- Carries a T-shaped radio receiver antenna behind the tail of a small quadcopter.
- Datum: frame centre on the floor plate's upper face, y toward the tail, z up.
- Two posts at (±10.5, 89), 6.3 mm across up to z = 7. The holder is pushed down them from above and must stay there unaided.
- Antenna: two 3 mm legs in line across the aircraft, with a hub between them tied down by 2.5 mm cable ties. It must be replaceable with the holder in place.
- Another fitting sits on the same posts from z = 5 upward.
- The floor plate ends at about y = 93. Nothing may hang below z = 0, since the tail touches down first in a bad landing.
- Grass and twigs pull at the antenna. 500 a year.

Twigs will pull at this part, and the posts and the antenna's legs must be gripped without screws. Moulded TPU does both by stretching.

Two sleeves, 8.6 mm across and 5 mm high, have 6.1 mm bores, 0.2 mm under the posts. From them arms run back to ears at the sides, beyond the end of the floor plate. Each ear is 4 mm wide and 8 mm high, flush with the underside, so nothing hangs lower.

The ears are clips open below: a 2.8 mm bore for the 3 mm leg, behind a 2 mm throat with a 3.6 mm mouth to guide it in. An antenna can be changed without moving the holder.

A crossbar 3 × 4 mm joins the ears. Two seats, 3 mm wide and 0.6 mm deep above and below, keep the hub's ties from sliding. The mould parts at the height of the clips' axis, and the soft clips strip off its core.

The part in CadQuery (millimetres):

```python
"""Receiver antenna holder."""

import math

import cadquery as cq

TAIL_POST = (10.5, 89)
LEAD_IN = 0.3  # chamfer at the lower end of the bores, where the posts enter
COLLAR_D = 6.3
SLEEVE_D = 8.6
GRIP = 0.2  # a soft bore is this much under its rod where it grips
HOLDER_H = 5
EAR_X, EAR_W, EAR_Y, EAR_D = 17.5, 4, 100.5, 8  # outer face, width, axis and diameter; the ears end flush with the holder's underside
CLIP_BORE, CLIP_THROAT, CLIP_MOUTH = 2.8, 2, 3.6  # the 3 mm legs of a T-shaped receiver antenna snap in from below
CROSSBAR_Y, CROSSBAR_Z = (94, 97), (2, 6)
TIE_SEAT_X, TIE_SEAT_W, TIE_SEAT_DEPTH = 4, 3, 0.6  # for the two 2.5 mm ties that hold that antenna's hub on the crossbar


def sleeve_bore(post_d, height):
    """The room for a standoff, with a lead-in below. It grips all along."""
    tight = (post_d - GRIP) / 2
    return (
        cq.Workplane("XZ")
        .polyline([(0, 0), (tight + LEAD_IN, 0), (tight, LEAD_IN), (tight, height), (0, height)])
        .close()
        .revolve(360, (0, 0), (0, 1))
    )


x, y = TAIL_POST
radius, inner = EAR_D / 2, EAR_X - EAR_W
(front, back), (low, high) = CROSSBAR_Y, CROSSBAR_Z

# an ear and its arm, seen from the side
side = (
    cq.Workplane("YZ")
    .moveTo(y, 0)
    .lineTo(EAR_Y, 0)
    .threePointArc((EAR_Y + radius, radius), (EAR_Y - math.sqrt(radius**2 - (high - radius) ** 2), high))
    .lineTo(front, high)
    .lineTo(front - 0.5, HOLDER_H)
    .lineTo(y, HOLDER_H)
    .close()
    .extrude(EAR_X)
)
# the same from above
above = (
    cq.Workplane("XY")
    .polyline([
        (x, y),
        (x + SLEEVE_D / 2, y),
        (EAR_X, EAR_Y - radius),
        (EAR_X, EAR_Y + EAR_D),
        (inner, EAR_Y + EAR_D),
        (inner, back),
        (x - SLEEVE_D / 3, back),
        (x - SLEEVE_D / 3, y),
    ])
    .close()
    .extrude(EAR_D)
)
sleeve = cq.Workplane("XY").center(x, y).circle(SLEEVE_D / 2).extrude(HOLDER_H)
crossbar = cq.Workplane("XY").box(inner, back - front, high - low, centered=False).translate((0, front, low))
tie_seats = (
    cq.Workplane("XY")
    .pushPoints([(TIE_SEAT_X, front, z) for z in CROSSBAR_Z])
    .box(TIE_SEAT_W, EAR_D, 2 * TIE_SEAT_DEPTH)
)

# clip
ear_axis = cq.Workplane("YZ", origin=(0, EAR_Y, radius))
clip_bore = ear_axis.circle(CLIP_BORE / 2).extrude(EAR_X)
clip_slot = (
    ear_axis
    .polyline([
        (CLIP_MOUTH / 2, -radius),
        (CLIP_THROAT / 2, -radius / 2),
        (CLIP_THROAT / 2, 0),
        (-CLIP_THROAT / 2, 0),
        (-CLIP_THROAT / 2, -radius / 2),
        (-CLIP_MOUTH / 2, -radius),
    ])
    .close()
    .extrude(EAR_X)
)

holder = (
    side.intersect(above)
    .union(sleeve)
    .union(crossbar)
    .cut(tie_seats)
    .cut(clip_bore)
    .cut(clip_slot)
    .cut(sleeve_bore(COLLAR_D, HOLDER_H).translate((x, y, 0)))
    .mirror("YZ", union=True)
)

result = holder
```
